A cart's plywood base, 22 mm thick, needs its two short edges, each 418 mm long, covered against knocks and rain; that makes 6,000 pieces a year. Strips along the long edges end in 45 degree cuts that start at the deck's corners, and each is held by 4 mm screws that run 24 mm into the deck, 19 mm from the corner and 3 mm below mid-thickness. The cover may stand out up to 6 mm from the deck, level with the outer faces of the wall posts, as a rack shuts against them at one end, and must be flush with its upper and lower faces, since wall posts stand above and castor plates sit below.

The strip is spruce, 6 mm thick and 22 mm high, sawn, mitred and bored. It is glued and screwed on. With 45 degree ends it measures 418 mm inside and 430 mm outside, and no end grain shows at the corners.

Six millimetres is enough for a countersunk 4 mm screw: the head sinks about 2 mm and leaves 4 mm of wood under it. A 30 mm screw then has 24 mm in the plywood.

The two holes are 25 mm from the outer ends. There the screws would run into those of the long strips, so they sit 3 mm above mid-thickness. The axes pass 6 mm apart, which leaves 2 mm between the screws.

The part in CadQuery (millimetres):

```python
"""Short lipping."""

import cadquery as cq

BODY_D, DECK_T = 430, 22
LIP_T = 6
CLEARANCE = {2.5: 2.8, 3: 3.4, 4: 4.5}
LIP_INSET = 25
STAGGER = 3  # above the middle, to pass over the long strips' screws

length = BODY_D
d = 4

result = (
    cq.Workplane("XY")
    .polyline([
        (-length / 2, -LIP_T / 2),
        (length / 2, -LIP_T / 2),
        (length / 2 - LIP_T, LIP_T / 2),
        (-length / 2 + LIP_T, LIP_T / 2),
    ])
    .close()
    .extrude(DECK_T / 2, both=True)
)

# Countersunk holes
result = (
    result.copyWorkplane(cq.Workplane("XZ", origin=(0, -LIP_T / 2, STAGGER)))
    .rarray(length - 2 * LIP_INSET, 1, 2, 1)
    .cskHole(CLEARANCE[d], 2 * d, 90)
)
```
